Cooling water leaves one drilled passage of a metal block and has to return into the next, through a link outside the case. Two 316 compression fittings for 3/8 in (9.53 mm) tube stand side by side on the block's face, their parallel axes 44 mm apart; measured from that face, the tube stops are at 9.5 mm and the nuts end at 26.5 mm. The link carries 6 l/min at up to 6.9 bar and about 40 °C, may reach 100 mm out from the face, and passes a case wall that lies 9 mm to one side of the plane through both axes; the yearly need is 800.

One 180° bend is all this link needs. With a centre-line radius of 22 mm, half the fittings' spacing, both legs land on their axes and the tube stays in one plane. That leaves 9 - 4.8 = 4.2 mm to the case wall.

Each leg has 24 mm of straight tube. The fitting takes 26.5 - 9.5 = 17 mm of it, so the bend starts 7 mm beyond the nut and the ferrules grip round, undistorted tube.

The tube is 316, like the fittings, so the joint pairs no unlike metals in water; it is passivated after bending. The 1.2 mm wall leaves a 7.1 mm bore, in which 6 l/min runs at 0.0001 / 0.00004 = 2.5 m/s. Pressure hardly loads it: 0.69 x 7.13 / (2 x 1.2) = 2 MPa. The wall is there for the ferrules to bite and for the bend to keep its shape.

CAD program (build123d, mm):

```python
"""U-tube. The origin is the centre of the bend; the legs run towards +x, and the block's face lies at x = 33.5."""

from build123d import *

TUBE_D = 9.53
TUBE_WALL = 1.2
TUBE_R = 22
U_LEG = 24


def pipe(path):
    with BuildPart() as p:
        with BuildSketch(Plane(path @ 0, z_dir=path % 0)):
            Circle(TUBE_D / 2)
            Circle(TUBE_D / 2 - TUBE_WALL, mode=Mode.SUBTRACT)
        sweep(path=path)
    return p.part


with BuildLine() as path:
    Line((U_LEG, -TUBE_R), (0, -TUBE_R))
    ThreePointArc((0, -TUBE_R), (-TUBE_R, 0), (0, TUBE_R))
    Line((0, TUBE_R), (U_LEG, TUBE_R))

result = pipe(path.wire())
```
